We have an upright fork made of two channel-shaped cheeks on a floor plate, and its rear is still open. Your part closes it, keeps the cheeks from leaning sideways when the arm twists them with up to 1.4 kN m, and backs a valve cabinet of about 10 kg.

Seen from behind, with the datum on the centreline at floor level:
- The cheeks are 505 mm tall. Their rear flanges are flat from 95 to 129 mm each side, then curve away.
- The cabinet's four M8 screws sit 112 mm each side, at 178 and 448 mm.
- Two hose sleeves of 48 mm pass through, at 62 mm left and 398 mm up, and at 10 mm right and 191 mm up.

It is washed daily. Thirty a year.

The twist loads this part as a shear web, in its own plane, so thin sheet is enough: 3.04 mm stainless 304, laser-cut and left flat.

Its width follows from the cheeks. At 248 mm it ends 124 mm from the centreline. That gives 29 mm of overlap on each flange and stops 5 mm short of the curve, so the edge lies flat and can be welded along its full height. It starts at the floor, where it is welded too, and ends 8 mm below the cheeks' tops.

The cabinet's screws get 9 mm holes. They fall on the overlap, so the cabinet pulls on sheet and flange together and doesn't bend the free middle of the panel. The two 48 mm holes fit the hose sleeves and lie wholly between the flanges.

The part in CadQuery (millimetres):

```python
"""Fork back, seen from behind: x to the right, y up.
The origin is on the centreline at the cabinet's mid-height, 312.8 above the floor."""

import cadquery as cq

T3 = 3.04
T6 = 6.35
CLEAR = {4: 4.5, 5: 5.5, 6: 6.6, 8: 9, 10: 11, 12: 13.5, 20: 22}
FLANGE_TOP = 1887
HUB_H = 151.65
GUIDE_REACH = 36.2
DISC_TOP = FLANGE_TOP + HUB_H + T6
FLOOR_TOP = DISC_TOP + GUIDE_REACH
FORK_Y = 140
FORK_TOP = 2586
CABINET_Z = 2394
CABINET_SCREWS = [(x, y) for x in (-112, 112) for y in (-135, 135)]
HOSE_HOLES = [(-62, 85), (10, -122)]
HOSE_HOLE_D = 48

plate = (
    cq.Workplane("XY")
    .moveTo(0, FLOOR_TOP - CABINET_Z)
    .rect(2 * (FORK_Y - 16), FORK_TOP - FLOOR_TOP - 8, centered=(True, False))
    .pushPoints(CABINET_SCREWS)
    .circle(CLEAR[8] / 2)
    .pushPoints(HOSE_HOLES)
    .circle(HOSE_HOLE_D / 2)
    .extrude(T3)
)

result = plate
```
